Please design the tyre for the driven wheels of an indoor robot that climbs carpeted stairs. It needs grip on carpet and on the edges of treads.

The hub is a rigid plastic rim, 94 mm across and 20 mm wide. Round its middle runs a groove 4 mm deep, with a floor 6 mm wide and 45 degree flanks. Eight lugs, each 6 mm wide and evenly spaced, cross the groove and rise from its floor to a radius of 45.5 mm. The first lies 22.5 degrees from the hub's set screw.

The axle stands 52 mm above the floor. The motor gives 3 N m, 7 N m at its peak, in both directions, at 27 rpm. The tyre must neither creep round the rim nor walk off it sideways, and the customer should be able to change it by hand. We need four a year, and no mould will be made for them.

With no mould for four tyres, each is cut from 20 mm natural rubber sheet. A water jet cuts the tread and the keyed bore, as a laser would char rubber this thick, and a lathe bores out both sides to leave a bead in the middle. Natural rubber grips carpet and stretches enough to go on by hand.

The outside is cut to 104 mm, for an axle 52 mm up; stretching over the rim adds up to 1 mm to that height. The bore is 92 mm on a 94 mm rim, so the tyre sits stretched by 2%. Its bead has the groove's shape, 6 mm wide at the crest with 45 degree flanks, and stops it walking off.

Stretch alone shouldn't be trusted with 7 N m, so eight notches in the bead take the hub's lugs. At a radius of about 44 mm the peak is 158 N, or 20 N a lug. On a flank 2.5 mm high and 8.5 mm wide on average that is 0.9 MPa.

Sixty-four half-round grooves, 1.2 mm deep, cross the tread to bite on nosings. The outer edges are broken by 1 mm.

The part in CadQuery (millimetres):

```python
"""Tyre."""

import cadquery as cq

TYRE_D = 104
TYRE_W = 20
TYRE_RIBS = 64
HUB_D = 94
HUB_GROOVE = 4
TYRE_GRIP, TYRE_EDGE, RIB_R, BEAD_W = 2, 1, 1.2, 6  # the tyre's bore is that much smaller than the hub
TYRE_KEYS, KEY_W, KEY_R = 8, 6, 45.5  # lugs across the hub's groove drive the tyre's bead


def turned(points):
    """Revolves an outline of (radius, z) about Z."""
    return cq.Workplane("XZ").polyline(points).close().revolve(360, (0, 0, 0), (0, 1, 0))


def bead(r):
    """The hub's groove, and the tyre's bead that lies in it, as (radius, z) from the inner face outward."""
    near, far = (TYRE_W - BEAD_W) / 2, (TYRE_W + BEAD_W) / 2
    return [(r, 0), (r, near - HUB_GROOVE), (r - HUB_GROOVE, near), (r - HUB_GROOVE, far), (r, far + HUB_GROOVE), (r, TYRE_W)]


def tyre_keys():
    return (
        cq.Workplane("XY")
        .polarArray(KEY_R - HUB_GROOVE / 2, 180 / TYRE_KEYS, 360, TYRE_KEYS)
        .rect(HUB_GROOVE, KEY_W)
        .extrude(TYRE_W)
    )


def make_tyre():
    r = TYRE_D / 2
    part = turned([*bead((HUB_D - TYRE_GRIP) / 2), (r - TYRE_EDGE, TYRE_W), (r, TYRE_W - TYRE_EDGE), (r, TYRE_EDGE), (r - TYRE_EDGE, 0)])
    ribs = (
        cq.Workplane("XY")
        .polarArray(r, 180 / TYRE_RIBS, 360, TYRE_RIBS)
        .circle(RIB_R)
        .extrude(TYRE_W)
    )
    return part.cut(tyre_keys()).cut(ribs)


result = make_tyre()
```
